Between the shoulders and head of a serving robot there is a gap that shows the neck's steel. A white collar about 100 mm across should hide it and carry a bow tie; the head's weight goes elsewhere.

Heights are from the top of the shoulders on the neck's axis. The shoulders form a level ridge from side to side that drops 4 mm at 34 mm ahead or behind, and 12 mm at 59. A sleeve of 40 mm diameter rises from +3. The head above is an egg, 129 mm in half width and depth and 143 along its long axis, which leans back 19°; its centre is at +166. An M5 screw with a 9.5 mm head enters from the front at +12 and runs into the neck. The head may settle by 1 mm. 200 a year.

The collar meets a ridge below, an egg above and a sleeve inside. Such a shape is awkward to form from sheet, but small enough for a cheap injection mould. ABS takes the same white paint as its neighbours.

It is a drum of 99 mm with walls about 3 mm thick, drafted by 0.7° to leave the mould. Its top is cupped 1.2 mm clear of the head, so the head can settle without resting on it. Its underside follows the ridge.

A 1.8 mm web joins the wall to a thin hub with a 40.3 mm bore, which centres the collar on the sleeve. The web is thinner than the wall, so that it doesn't leave sink marks outside.

The screw passes through a 7 mm hole, which leaves the collar 1 mm of play round it. The hole runs across the mould's pull, so it is drilled after moulding, through wall and hub in one go; this saves the mould a slide. Two ribs beside the hole carry the push of the screw's head from the wall to the hub, so the front isn't dented.

The part in CadQuery (millimetres):

```python
"""Neck collar. z counts from the floor, so the brief's zero, the top of the shoulders, is at NECK_Z; the front faces -y."""

import math
import cadquery as cq

DRAFT = 0.7
ROOT_R = 1
SLOPE = math.tan(math.radians(DRAFT))

WALL = 3
SEAM = 0.09
BOND = 0.18
NECK_Z = 1190
BODY = [(8, 275, 275, 2), (42, 277, 277, 2), (75, 274, 274, 2), (112, 262, 262, 2), (180, 220, 222, 2), (265, 165, 170, 2.1),
        (350, 131, 135, 2.2), (400, 126, 126, 2.2), (460, 138, 127, 2.3), (535, 158, 134, 2.3), (630, 171, 139, 2.3),
        (730, 157, 127, 2.3), (800, 131, 110, 2.4), (866, 111, 97, 2.5), (905, 111, 94, 2.7), (940, 122, 96, 2.9),
        (970, 134, 100, 3.2), (1030, 151, 107, 3.7), (1095, 157, 108, 4), (1140, 157, 101, 4), (1164, 155, 83, 4),
        (1178, 147, 59, 4), (1186, 128, 34, 3.5), (NECK_Z, 80, 7, 3)]
HEAD_Z, HEAD_R, HEAD_LONG, HEAD_TILT = 1356, 129, 143, 19
COLLAR_D, COLLAR_Z, COLLAR_H, NECK_SCREW_Z = 99, 1170, 70, 1202
COLLAR_BORE, COLLAR_WEB, WEB_T = 40.3, 1208, 1.8
COLLAR_PLAY, COLLAR_HOLE = 1.2, 7  # the head stands on the neck tube alone; the collar floats under it and round its screw


def fair(rows, knots):
    """A natural cubic spline through the rows, as a function of the knots' measure."""
    steps = [b - a for a, b in zip(knots, knots[1:])]
    columns = []
    for values in zip(*rows):
        rates = [(b - a) / h for a, b, h in zip(values, values[1:], steps)]
        bends = [0.0] * len(rows)
        for _ in range(40):
            for k in range(1, len(steps)):
                bends[k] = (6 * (rates[k] - rates[k - 1]) - steps[k - 1] * bends[k - 1] - steps[k] * bends[k + 1]) / (2 * (steps[k - 1] + steps[k]))
        columns.append((values, bends))

    def row(s):
        k = sum(knot <= s for knot in knots[1:-1])
        t = (s - knots[k]) / steps[k]
        return [(1 - t) * v[k] + t * v[k + 1] - steps[k] ** 2 / 6 * t * (1 - t) * ((2 - t) * m[k] + (1 + t) * m[k + 1]) for v, m in columns]

    return row


def pillow(q, fullness):
    """The depth of a half section, from 0 at its seam (q = 0) to 1 at its crown (q = 1)."""
    return math.copysign(math.sqrt(1 - max(1 - q * q, 0) ** (fullness / 2)), q)


def normal(surface, s, angle):
    return (surface(s, angle + 1e-3) - surface(s, angle - 1e-3)).cross(surface(s + 1e-3, angle) - surface(s - 1e-3, angle)).normalized()


BODY_KNOTS = [0]
for a, b in zip(BODY, BODY[1:]):
    BODY_KNOTS.append(BODY_KNOTS[-1] + math.dist(a[:3], b[:3]))
body_row = fair(BODY, BODY_KNOTS)


def body_surface(side):
    """Skirt and torso, in front of (-1) or behind (1) the side seams."""
    def surface(s, angle):
        z, wide, deep, fullness = body_row(s)
        return cq.Vector(wide * math.cos(angle), side * SEAM + deep * pillow(math.sin(angle), fullness), z)

    return surface


def station(z):
    low, high = 0, BODY_KNOTS[-1]
    for _ in range(30):
        middle = (low + high) / 2
        low, high = (middle, high) if body_row(middle)[0] < z else (low, middle)
    return low


def on_body(z, degrees, inset=0.0):
    """The point at that height and angle round the body, inset below its skin, and the outward normal there."""
    surface, angle, aim = body_surface(1 if degrees % 360 < 180 else -1), math.radians(degrees), z
    for _ in range(4):
        s = station(aim)
        out = normal(surface, s, angle)
        aim = z + out.z * inset
    return surface(s, angle) - out * inset, out


def head_seat(play=BOND):
    """The head with play all round, tilted and in its place."""
    return (
        cq.Workplane("YZ")
        .moveTo(HEAD_LONG + play, 0)
        .ellipseArc(HEAD_LONG + play, HEAD_R + play, 0, 180)
        .close()
        .revolve(360, (0, 0), (1, 0))
        .rotate((0, 0, 0), (1, 0, 0), 90 - HEAD_TILT)
        .translate((0, 0, HEAD_Z))
    )


def collar_outside():
    """The collar before its underside is cored: a drafted drum, cupped for the head."""
    cup_r = COLLAR_D / 2 - WALL - 1
    cup = cq.Workplane(
        obj=cq.Solid.makeCone(cup_r, cup_r + COLLAR_H * SLOPE, COLLAR_H, cq.Vector(0, 0, COLLAR_WEB + WEB_T))
    ).edges("<Z").fillet(ROOT_R)
    return (
        cq.Workplane("XY", origin=(0, 0, COLLAR_Z))
        .circle(COLLAR_D / 2)
        .extrude(COLLAR_H, taper=DRAFT)
        .cut(cup)
        .cut(head_seat(COLLAR_PLAY))
    )


def shoulders():
    """The saddle of the shoulders."""
    ridge = [on_body(z, 90, -BOND)[0] for z in (1172, 1178, 1183, 1187, 1189.5)]
    saddle = [*((p.y, p.z) for p in ridge), (0, NECK_Z + BOND), *((-p.y, p.z) for p in ridge[::-1])]
    return (
        cq.Workplane("YZ")
        .spline(saddle)
        .lineTo(saddle[-1][0], COLLAR_Z - 20)
        .lineTo(saddle[0][0], COLLAR_Z - 20)
        .close()
        .extrude(COLLAR_D, both=True)
    )


def core(side):
    """The drafted core between the outer wall and the bore's, behind (1) or between (-1) the ribs."""
    def outline(z):
        growth = (COLLAR_WEB - z) * SLOPE
        outer = COLLAR_D / 2 - WALL - 0.5 + growth
        inner = COLLAR_BORE / 2 + WEB_T - growth
        x = 5.5 + side * (WEB_T / 2 - growth)  # ribs beside the neck screw
        outer_y, inner_y = -math.sqrt(outer**2 - x**2), -math.sqrt(inner**2 - x**2)
        return (
            cq.Workplane("XY", origin=(0, 0, z))
            .moveTo(x, outer_y)
            .threePointArc((0, side * outer), (-x, outer_y))
            .lineTo(-x, inner_y)
            .threePointArc((0, side * inner), (x, inner_y))
            .close()
            .val()
        )

    body = cq.Solid.makeLoft([outline(COLLAR_WEB), outline(COLLAR_Z)])
    return cq.Workplane(obj=body).edges("not <Z").fillet(ROOT_R)


def bore():
    """The drafted bore for the neck tube, widening downwards."""
    depth = COLLAR_WEB - COLLAR_Z
    return cq.Workplane(
        obj=cq.Solid.makeCone(
            COLLAR_BORE / 2 + depth * SLOPE, COLLAR_BORE / 2, depth, cq.Vector(0, 0, COLLAR_Z + 2 * WALL)
        )
    )


screw_hole = (
    cq.Workplane("XZ", origin=(0, -COLLAR_D / 2, NECK_SCREW_Z))
    .circle(COLLAR_HOLE / 2)
    .extrude(-(COLLAR_D / 2 - 16))
)

result = (
    collar_outside()
    .cut(shoulders())
    .cut(core(1))
    .cut(core(-1))
    .cut(bore())
    .cut(screw_hole)
)
```
